- Keeps dust and water jets (IP65) out of a motor where its power socket enters the housing.
- Datum: the flat, machined floor that the seal lies on, with the socket's centre.
- The floor has a window of 20 x 4.6 mm, corners R1.5.
- The socket's body passes through it: 19.8 x 4.4 mm, corners R1.5.
- The socket's flange stops on hard feet 1.15 mm above the floor.
- The recess round the seal is 22.4 x 7.4 mm.
- Two M2 screws, 13 mm either side of the centre, pull the flange down. The plastic flange is only 1.8 mm thick, so the seal mustn't press hard.
- Oil mist, up to 90 °C. One per motor, 100,000 a year.

With the gap fixed by hard feet, the seal's own thickness decides its pressure. At 1.5 mm it is squeezed by 0.35 mm, or 23%: enough to take up a moulded flange's unevenness.

The web is only 1 mm wide, to keep the load on the thin flange low. Squeezed, it spreads to 1 x 1.5 / 1.15 = 1.3 mm. That is just the room at the recess's ends; the long sides have 1.5 mm.

Its inside follows the socket's body, 19.8 x 4.4 mm with R1.5 corners, so it slips on and stays there while the socket is fitted. The outside is 21.8 x 6.4 mm.

NBR stands the oil mist. A web narrower than it is thick would lean under a cutting blade, so the ring is pressed in a mould.

The part in build123d (millimetres):

```python
"""Power gasket."""

from build123d import *

POWER_WINDOW = (20, 4.6)
POWER_GASKET_T = 1.5
POWER_GASKET_W = 1
POWER_R, POWER_PLAY = 1.5, 0.2
POWER_TUB = [v - POWER_PLAY for v in POWER_WINDOW]

with BuildPart() as gasket:
    with BuildSketch():
        RectangleRounded(*(v + 2 * POWER_GASKET_W for v in POWER_TUB), POWER_R + POWER_GASKET_W)
        RectangleRounded(*POWER_TUB, POWER_R, mode=Mode.SUBTRACT)
    extrude(amount=POWER_GASKET_T)

result = gasket.part
```
